- Two status lamps lie flat on a server card; their light has to show at the card's panel, one spot above the other.
- Datum: x back from the board's front edge, y from the lamps' line, z from the board's top.
- A black holder stands over the lamps, top at z 3.4. Its two open pockets, 2.8 mm square, are at x 5.0 and 10.4. Ribs in them leave 2.51 mm across. Stay above z 1.2, where the lamps are.
- Panel holes: 3.0 mm, at z 5.6 for the front lamp and 9.9 for the rear; outer face x -1.9. The panel is fitted last, from the front.
- Room sideways: y ±2.7.
- V0 material, air to 55 °C.
- 2,000 a year.

I mould the pipe in clear polycarbonate V0, in a polished tool parted along its middle plane, so the mould needs no slides.

Its guides are 2.6 mm square, which makes them crush the holder's ribs by 0.09 mm. Chamfered feet start them in the pockets, and they reach in 2.2 mm.

The rear guide turns on a 6 mm mean radius. The front one has just 4.4 mm from foot to axis, too little for that bend, so it turns the light at a 45 degree face. That is beyond polycarbonate's limit of about 39 degrees for full reflection.

Two ties, 1.2 mm thick, join the guides. The lower one rests on the holder and sets the height. It ends at z 4.3, where the mirror begins, and the upper one stands ahead of the mirror, so neither spoils it. The noses are 2.4 mm round and flush with the panel, with 0.3 mm free all round.

The part in CadQuery (millimetres):

```python
"""Status light pipe."""

import cadquery as cq

FACE_X = -1.9
STATUS_GUIDES, STATUS_W, STATUS_WEB, STATUS_TIE = [(5, 5.6, 0), (10.4, 9.9, 6)], 2.6, 1.2, (2, 3.2)
FOOT_Z = 1.2
NOSE_X = 1
NOSE_D = 2.4
LEAD_IN = 0.3
HOLDER_H = 3.4


def light_guides(guides, width):
    """Square guides with round noses; where a wide turn has no room, a 45 degree face mirrors the light."""
    h = width / 2
    pair = (
        cq.Workplane("YZ")
        .workplane(offset=NOSE_X)
        .pushPoints([(0, z) for _, z, _ in guides])
        .circle(NOSE_D / 2)
        .extrude(FACE_X - NOSE_X)
        .faces("<X")
        .edges()
        .chamfer(LEAD_IN)
    )
    for x, z, r in guides:
        if r:
            section = (
                cq.Workplane("XZ")
                .moveTo(x + h, FOOT_Z)
                .lineTo(x + h, z - r)
                .tangentArcPoint((x - r, z + h), relative=False)
                .lineTo(NOSE_X, z + h)
                .lineTo(NOSE_X, z - h)
                .lineTo(x - r, z - h)
                .tangentArcPoint((x - h, z - r), relative=False)
                .lineTo(x - h, FOOT_Z)
                .close()
            )
        else:
            section = (
                cq.Workplane("XZ")
                .polyline([(x - h, FOOT_Z), (x + h, FOOT_Z), (x + h, z - h), (x - h, z + h), (NOSE_X, z + h),
                           (NOSE_X, z - h), (x - h, z - h)])
                .close()
            )
        pair = pair.union(section.extrude(h, both=True))
    return pair


(low_x, low_z, _), (high_x, high_z, _) = STATUS_GUIDES
guides, mirror_z = light_guides(STATUS_GUIDES, STATUS_W), low_z - STATUS_W / 2

pipe = guides
# two ties, clear of the mirror
for (left, right), (low, high) in (((low_x, high_x), (HOLDER_H, mirror_z)), (STATUS_TIE, (low_z, high_z))):
    tie = (
        cq.Workplane("XZ")
        .moveTo(left, low)
        .rect(right - left, high - low, centered=False)
        .extrude(STATUS_WEB / 2, both=True)
    )
    pipe = pipe.union(tie)

result = pipe.faces("<Z").edges().chamfer(LEAD_IN)
```
